If the pump of a vacuum lifter stops, a reserve of vacuum must hold the panel until it is landed. Design the vessel for that reserve.

- Volume: at least 5.5 litres, at up to 0.85 bar below atmosphere.
- It lies between two upright steel plates, 12.7 mm thick and 503 mm apart, and should also tie them together.
- Heights count from the axis of a tilting beam below. Stay between 95 mm and 270 mm above it, no more than 75 mm in front of it and 60 mm behind.
- A G3/8 hose elbow screws into the front, 165 mm left of the middle and 241 mm above the axis. Its thread is 9 mm long.
- Water collects inside and must drain through a G1/4 plug from below.
- Outdoor use; 150 a year.

The uprights can serve as end caps, so the vessel is only a length of hollow section: S355, 160 x 100 x 6 mm, sawn to 503 mm. Continuous welds round both ends make it tight and turn it into the frame's cross member. A rolled and dished tank would need its own brackets.

Inside it measures 148 x 88 x 503 mm, or 6.5 litres with its rounded corners.

Air pressure bends the tall walls most. A strip 154 mm long, held at both ends, takes 0.085 x 154² / 12 = 168 N mm per mm of width. At 6 mm thickness that is 28 MPa.

The wall also carries the threads. Six millimetres give the G3/8 port about four and a half turns, so no boss has to be welded on. The drain is tapped through the bottom wall, where the water gathers.

The model, in CadQuery:

```python
"""Vacuum tank, drawn about its own centre, which lies 185 mm above the beam's axis and 10 mm in front of it; the front faces -y.

TANK_Z and TANK_PORT_Z count from a level 105 mm below that axis.
"""

import cadquery as cq

THREADS = {"G1/4": 13.157, "G3/8": 16.662}
FRAME_GAP = 503  # between the uprights
TANK_DEPTH = 100
TANK_HEIGHT = 160
TANK_WALL = 6
TANK_Z = 290
TANK_PORT_X, TANK_PORT_Z = -165, 346
SEPARATOR_X = 67


def box_section(w, h, wall, length):
    """EN 10219 hollow section."""
    outside = cq.Workplane().box(length, w, h).edges("|X").fillet(2 * wall)
    inside = cq.Workplane().box(length, w - 2 * wall, h - 2 * wall).edges("|X").fillet(wall)
    return outside.cut(inside)


port = cq.Workplane("XZ", origin=(TANK_PORT_X, -TANK_DEPTH / 2, TANK_PORT_Z - TANK_Z))
drain = cq.Workplane("XY", origin=(SEPARATOR_X, 0, -TANK_HEIGHT / 2))

result = (
    box_section(TANK_DEPTH, TANK_HEIGHT, TANK_WALL, FRAME_GAP)
    .copyWorkplane(port)
    .circle(THREADS["G3/8"] / 2)
    .cutBlind(-2 * TANK_WALL)
    .copyWorkplane(drain)
    .circle(THREADS["G1/4"] / 2)
    .cutBlind(2 * TANK_WALL)
)
```
